Where a robot joint's output turns against its housing there is an open slot, and card dust gets in. Please fill it with a ring.

Taking the housing's end face as zero, the turning flange's face lies 2.25 mm away. The housing is 120 mm outside, with a 110 mm bore that is chamfered at the mouth. The flange is 119 mm outside, and its neck, 109 mm across, passes through the ring.

The output turns at up to 30 rpm, in both directions. The ring carries no load, since the joint's bearing does that. It can't be greased, because dust would stick, and it mustn't drag noticeably. It goes over the neck before the joint is closed, so it needn't open. 300 a year.

With no grease and no load, low friction decides the material: PTFE slides well without grease. At 30 rpm the rubbing speed is only 3.14 x 0.12 x 0.5 = 0.19 m/s.

The ring is a plain flat washer, so it is water-jet cut from 2 mm sheet and needs no tool. It mustn't be laser cut, since the heat turns PTFE into toxic fumes. In the 2.25 mm slot it keeps 0.25 mm of axial play, so it can't be clamped and made to drag. That play also means that it holds back dust but isn't a tight seal; splashes must be tested.

Its 109.4 mm bore clears the neck by 0.2 mm all round, and the neck keeps it centred. The outside is 119.5 mm, which is 0.25 mm inside the housing's edge and 0.25 mm past the flange's.

CAD program (build123d, mm):

```python
"""Large slide ring."""

from collections import namedtuple
from math import hypot
from types import SimpleNamespace
from build123d import *

WRIST_STEP = 94.7
Plug = namedtuple("Plug", "name poles pitch hole depth width height")
POWER_PLUG, WRIST_PLUG = Plug("Power plug", 2, 5.7, 2.2, 7, 11.4, 18), Plug("Wrist plug", 2, 3, 1.3, 3.6, 6.4, 14)  # each passes its wire tube
MOTOR_PLUG = Plug("Motor plug", 3, 3.96, 1.6, 7, 12, 16.5)
PHASE_PLUG = Plug("Phase plug", 3, 5.08, 2, 7.5, 15.2, 16.5)
LARGE = SimpleNamespace(
    name="Large", r=60, front=-60, out=64, port=63, port_r=57, blend=8, rim=45, top=76, crown=10, posts=4, post_r=50,
    socket_d=116, band=11, rubber=1.5,
    wall=3.5, cap_wall=2.5, port_bore=106, land_d=112, land=2,
    m=4, seam=10, seam_start=0, seam_screw=12, spigot=109, spigot_bore=90,
    gear_d=110, gear_pcd=102, gear_bolts=12, gear_face=-57, race=21, ring_d=85, ring_pcd=77, ring=10, cup_d=62, gear_screw=30, flange_screw=16,  # size 25 strain wave gear
    bulkhead=(-25, -17), seal=(32, 4), bearing=(25, 37, 7), bearing_z=(-19, 22), wave_strip=0.5, rotor_bore=19, tube_d=18,
    stator_d=76, stator_bore=48, stack=(-4, 16), winding=5, sleeve_r=45, sleeve_top=24, notch=7, relief=52,
    brake_angle=180, top_post=10, plug_x=36, motor=PHASE_PLUG, motor_y=11.5, power=POWER_PLUG, power_y=(-2.5, -14.5), bus=(20, 22), rise_x=51.5, wire=2.8, motor_wire=2,
    disc=(30.5, 46.5, 0.7), disc_free=1.6, disc_height=0.95, disc_force=215,  # the clutch slips at 1.75 N m, 176 N m at the joint
    nut_d=50, nut_pitch=0.75, star_hub=31, spoke=(7.5, 2.1), spoke_blend=12,
    rated=87, peak=150)  # 9.1 A and 15.7 A at 0.135 N m/A, with 70 % left after the gear; full speed takes 43 V
SMALL = SimpleNamespace(
    name="Small", r=38, front=-40, out=44, port=WRIST_STEP - 44, port_r=36.5, blend=6, rim=31, top=59, crown=8, posts=3, post_r=29,
    socket_d=72, band=9, rubber=1.5,
    wall=2.5, cap_wall=2, port_bore=62, land_d=72, land=9,
    m=3, seam=8, seam_start=22.5, seam_screw=10, spigot=64, spigot_bore=52,
    gear_d=70, gear_pcd=64, gear_bolts=8, gear_face=-38, race=14, ring_d=50, ring_pcd=44, ring=7, cup_d=35, gear_screw=20, flange_screw=12,  # size 14 strain wave gear
    bulkhead=(-15, -9), seal=(21, 3), bearing=(15, 24, 5), bearing_z=(-10.5, 16), wave_strip=0.3, rotor_bore=11, tube_d=10,
    stator_d=43, stator_bore=26, stack=(-2, 10), winding=3, sleeve_r=27, sleeve_top=15, notch=4.5, relief=28,
    brake_angle=120, top_post=6, plug_x=21, motor=MOTOR_PLUG, motor_y=10, power=WRIST_PLUG, power_y=(-1.5, -11), bus=(12, 15), rise_x=31.5, wire=1.8, motor_wire=1.1,
    disc=(20.4, 31.7, 0.4), disc_free=1.1, disc_height=0.6, disc_force=80,  # the clutch slips at 0.39 N m, 39 N m at the joint
    nut_d=35, nut_pitch=0.5, star_hub=19, spoke=(4.6, 2), spoke_blend=6,
    rated=11, peak=28)
SLIDE_RING = 2
SHIELD = 7
for size in (LARGE, SMALL):
    size.brake_r, size.deck = (size.stator_d / 2 + size.sleeve_r) / 2, size.sleeve_top + SHIELD
    size.end_d, size.core_d = size.bearing[0] - 1, size.bearing[0] + 2.5
    size.lip_d = size.bearing[0] + (size.bearing[1] - size.bearing[0]) * 0.5
    size.lining_d = size.lip_d - 1.5
    size.board_r, size.bush_d = size.r - size.wall - 1.5, size.tube_d + 2
    size.lead_z = size.stack[1] + size.winding / 2 - 0.5


def corners(points):
    """The outline with its corners broken where a point has a third number."""
    out = []
    for before, point, after in zip(points[-1:] + points[:-1], points, points[1:] + points[:1]):
        for other in (before, after) if len(point) > 2 else ():
            share = point[2] / hypot(other[0] - point[0], other[1] - point[1])
            out.append((point[0] + (other[0] - point[0]) * share, point[1] + (other[1] - point[1]) * share))
        if len(point) == 2:
            out.append(point)
    return out


def outline(points, plane=Plane.XZ):
    points = corners(points)
    if sum(a[0] * b[1] - a[1] * b[0] for a, b in zip(points, points[1:] + points[:1])) < 0:
        points.reverse()
    with BuildSketch(plane) as sketch:
        Polygon(*points, align=None)
    return sketch.sketch


def ring(bore, d, z0, z1, mode=Mode.ADD):
    revolve(outline([(bore / 2, z0), (d / 2, z0), (d / 2, z1), (bore / 2, z1)]), Axis.Z, mode=mode)


def washer(bore, d, z0, z1):
    with BuildPart() as piece:
        ring(bore, d, z0, z1)
    return piece.part


s = LARGE

result = washer(s.gear_d - 0.6, 2 * s.r - 0.5, 0, SLIDE_RING)
```
